The rear of a camera ball opens for assembly and repair. Please design its lid; we need 60 a year.

All sizes are from the ball's centre. The opening lies in a flat face 26.5 mm behind it and is 58 mm across. Round it runs a groove of 32.75 mm mean radius, 1.2 mm deep, with an O-ring of 1.5 mm cord. Four M2 inserts sit at 26.5 mm radius, at 45 degrees to the tilt axis, which puts them inside the seal. The ball is 45 mm in radius, and as it tilts this side sweeps past a yoke whose screw heads come to 46 mm from the centre.

Inside, leads and a video encoder need all the depth they can get. Rain and dust must stay out, and landings reach 75 g.

The lid completes the sphere, so it clears the yoke's screw heads by 1 mm at every angle. It is a dome of 45 mm radius and 1.8 mm wall in sintered nylon, hollow to leave depth for the leads.

Its rim is 2 mm thick and flat, from 29 to 36.4 mm radius, which covers the O-ring fully. Pressed down on the face, it squeezes the 1.5 mm cord into 1.2 mm, a fifth of its thickness.

The screws lie inside the seal, so water could follow them in. Each therefore gets a solid pillar joined to the dome's wall, with a 2.3 mm hole and a flat seat 4.5 mm above the rim's face for a nylon sealing washer.

A 5.4 mm counterbore reaches each seat from outside. The dome stands 5.4 mm above the seat there, so washer and head are sunk and nothing sticks out toward the yoke.

The model, in build123d:

```python
"""Ball cap."""

import math
from build123d import *

AFT = (1, 0, 0)
BASE = (Align.CENTER, Align.CENTER, Align.MIN)
CLEAR = {2: 2.3, 2.5: 2.8, 3: 3.4, 4: 4.5}  # clearance holes
BALL_R = 45
BALL_WALL = 1.8
CAP_X = 26.5
CAP_OPENING_R = 29
CAP_SCREW_R = 26.5


def facing(at, way, across=None):
    return Location(Plane(at, x_dir=across, z_dir=way))


def ring(radius, count, start=0):
    return [(radius * math.cos(a), radius * math.sin(a)) for a in (math.radians(start + 360 * k / count) for k in range(count))]


def boss(at, way, d, length, mode=Mode.ADD):
    with Locations(facing(at, way)):
        Cylinder(d / 2, length, align=BASE, mode=mode)


def bore(at, way, d, length):
    boss(at, way, d, length, Mode.SUBTRACT)


CAP_SCREWS = ring(CAP_SCREW_R, 4, 45)
CAP_SCREW_SEAT = CAP_X + 4.5


def dome(radius, start):
    """The half section of a sphere behind x = start."""
    with BuildSketch() as half:
        Circle(radius)
        with Locations((start, 0)):
            Rectangle(radius, radius, align=Align.MIN, mode=Mode.INTERSECT)
    return half.sketch


inside, outside = dome(BALL_R - BALL_WALL, CAP_X + 2), dome(BALL_R, CAP_X)
with BuildPart() as room:
    revolve(inside, Axis.X)
    boss((CAP_X - 1, 0, 0), AFT, 2 * CAP_OPENING_R, 4)
    with BuildSketch(Plane.YZ.offset(CAP_X - 2)):
        with PolarLocations(CAP_SCREW_R + 5, 4, 45):
            SlotCenterToCenter(10, 7.8)
    extrude(amount=BALL_R, mode=Mode.SUBTRACT)
with BuildPart() as cap:
    revolve(outside, Axis.X)
    add(room.part, mode=Mode.SUBTRACT)
    for y, z in CAP_SCREWS:
        bore((CAP_X, y, z), AFT, CLEAR[2], 10)
        bore((CAP_SCREW_SEAT, y, z), AFT, 5.4, 15)

result = cap.part
```
